- This fitting hinges a fuse tube to a trunnion, so that the holder can fold and drop after a fault.
- Datum: the tube's lower end, on its axis; "behind" is towards the hinge.
- Tube: 23.8 mm across up to a 25 mm shoulder at 45 mm.
- Cross pins, 3 x 24 mm: 21 mm up, 12.5 mm in front and behind.
- Toggle pin, 5 mm: 26 mm behind, 20 mm up, through a 13 mm wide tongue.
- Tongue: front face 20.5 mm behind, underside 5 mm up; it needs a stop there. Folded 50°, its nose must stop 17 mm behind, 25 mm up.
- Release catch: two plates, 20 mm over both, hooking 4 mm deep at 23 mm behind, 5 mm below. It must be pushed off once freed.
- Spring, 12.6 mm across: centred 35 mm behind, 15 mm below.
- Lifts out between fingers 33 mm apart.
- Loads: 304 N down the tube; 2.4 N m folding moment; untested recoil and overswing.
- Outdoors, -40 to +40 °C; 30,000 yearly.

Socket, hinge ears, stops and catch tooth all have to keep their places relative to each other, so I cast them as one brass piece in a gravity die. Brass does not rust outdoors. The sides have 2 degrees of draft; the bore and pin holes are machined.

The sleeve is 31.5 mm across, which passes the fingers with 0.75 mm each side and leaves a 3.75 mm wall round the 24 mm bore. It ends at 45 mm, against the tube's shoulder. A boss in front carries the cross pin over its full 24 mm.

Two ears, 14 mm apart at their root, take the tongue. Each carries 152 N at 9 mm from the block; with a root of about 5 x 13 mm that gives 152 x 9 / 141 = 10 MPa. The block's face between them stops the folded tongue.

Below, a lug meets the tongue's front face. The tooth sits 25 mm under the toggle pin, so it holds at most 2.4 N m / 0.025 m = 96 N. Its face leans 10 degrees, so that this force pushes the freed catch away.

The part in CadQuery (millimetres):

```python
"""Lower ferrule."""

from math import cos, radians, sin, tan
import cadquery as cq

TUBE_X, MOUTH_Z = 171, 39
TUBE_D = 25
SOCKET_D = 24
FERRULE_D = 31.5
LOWER_FERRULE = 45
PIN_D, PIN_LENGTH, PIN_BOSS, LOWER_PIN_Z = 3, 24, 8, 21
DRAFT = 2
PIVOT_X, PIVOT_Z = 136, 24
TOGGLE_AT = (9, 35)
TOGGLE_D = 5
EAR_R = 7
FORK_GAP = 14
BLOCK_X = 18
HEEL_X = 14.5
HEEL_Z = 20
HUB_R = 6
CATCH_AT, CATCH_BITE, CATCH_LEAN = (12, 10), 4, 10  # from the spring's centre, as TOGGLE_AT is: the release catch, or flipper, hooks the tooth here
FLIPPER_T = 1.5
FLIPPER_W = 20
PIN_PLAY = 0.2
OFFSET = TUBE_X - PIVOT_X


def ray(length, angle):
    return length * cos(radians(angle)), length * sin(radians(angle))


CATCH_WAY = ray(1, 90 + CATCH_LEAN)
TOOTH_TIP, TOOTH_ROOT = [
    (CATCH_AT[0] + CATCH_WAY[0] * s, CATCH_AT[1] + CATCH_WAY[1] * s)
    for s in (-CATCH_BITE / 2, CATCH_BITE / 2 + 1.3)
]
STUBS_AT = (-OFFSET, PIVOT_Z - MOUTH_Z)
EAR_AT = (STUBS_AT[0] + TOGGLE_AT[0], STUBS_AT[1] + TOGGLE_AT[1])
FERRULE_PINS = [(-TUBE_D / 2, LOWER_PIN_Z), (TUBE_D / 2, LOWER_PIN_Z)]


def lower_ferrule_casting():
    face, top, under = BLOCK_X - OFFSET, TOGGLE_AT[1] + EAR_R, TOGGLE_AT[1] - EAR_R
    drafted = (FLIPPER_W / 2 - FLIPPER_T) * tan(radians(DRAFT))  # what the draft has taken off the tooth at the release catch's plates
    lug = [(BLOCK_X, HEEL_Z + 3), (HEEL_X, HEEL_Z + 3), (HEEL_X, HEEL_Z - 2)]
    tooth = [
        (HUB_R + 3, HEEL_Z - 2),
        (HUB_R + 1, HEEL_Z - 4),
        (HUB_R + 1, TOOTH_TIP[1]),
        (TOOTH_TIP[0] + drafted, TOOTH_TIP[1]),
        (TOOTH_ROOT[0] + drafted, TOOTH_ROOT[1]),
        (BLOCK_X - 2, TOOTH_ROOT[1]),
    ]

    # block, ears, the lug that the tongue's front face bears on, and the tooth for the release catch
    outline = (
        cq.Workplane("XZ", origin=(STUBS_AT[0], 0, STUBS_AT[1]))
        .moveTo(TOGGLE_AT[0], top)
        .threePointArc((TOGGLE_AT[0] - EAR_R, TOGGLE_AT[1]), (TOGGLE_AT[0], under))
        .polyline(
            [(BLOCK_X, under), *lug, *tooth, (BLOCK_X, 16), (OFFSET - 6, 16), (OFFSET - 6, top)],
            includeCurrent=True,
        )
        .close()
        .val()
    )
    # drafted from the middle plane to both sides, with sharp inner corners
    inset = PIN_LENGTH / 2 * tan(radians(DRAFT))
    flank = outline.offset2D(-inset, "intersection")[0].moved(cq.Location((0, PIN_LENGTH / 2, 0)))
    block = cq.Workplane(obj=cq.Solid.makeLoft([outline, flank], True)).mirror("XZ", union=True)

    boss = (
        cq.Workplane("XZ")
        .pushPoints(FERRULE_PINS[1:])
        .circle(PIN_BOSS / 2)
        .extrude(PIN_LENGTH / 2, both=True, taper=DRAFT)
    )

    # the fork's gap widens away from the block
    depth = 3 * EAR_R
    near, far = FORK_GAP / 2, FORK_GAP / 2 + depth * tan(radians(DRAFT))
    fork = (
        cq.Workplane("XY", origin=(0, 0, EAR_AT[1] - EAR_R - 1))
        .polyline([(face, -near), (face, near), (face - depth, far), (face - depth, -far)])
        .close()
        .extrude(2 * EAR_R + 2)
    )

    sleeve = cq.Workplane("XY").circle(FERRULE_D / 2).extrude(LOWER_FERRULE)
    return block.cut(fork).union(sleeve).union(boss)


casting = lower_ferrule_casting()
socket = cq.Workplane("XY").circle(SOCKET_D / 2).extrude(LOWER_FERRULE)
pins = (
    cq.Workplane("XZ")
    .pushPoints(FERRULE_PINS)
    .circle(PIN_D / 2)
    .extrude(FERRULE_D / 2, both=True)
)
toggle = (
    cq.Workplane("XZ")
    .center(*EAR_AT)
    .circle((TOGGLE_D + PIN_PLAY / 2) / 2)
    .extrude(FERRULE_D / 2, both=True)
)

result = casting.cut(socket).cut(pins).cut(toggle)
```
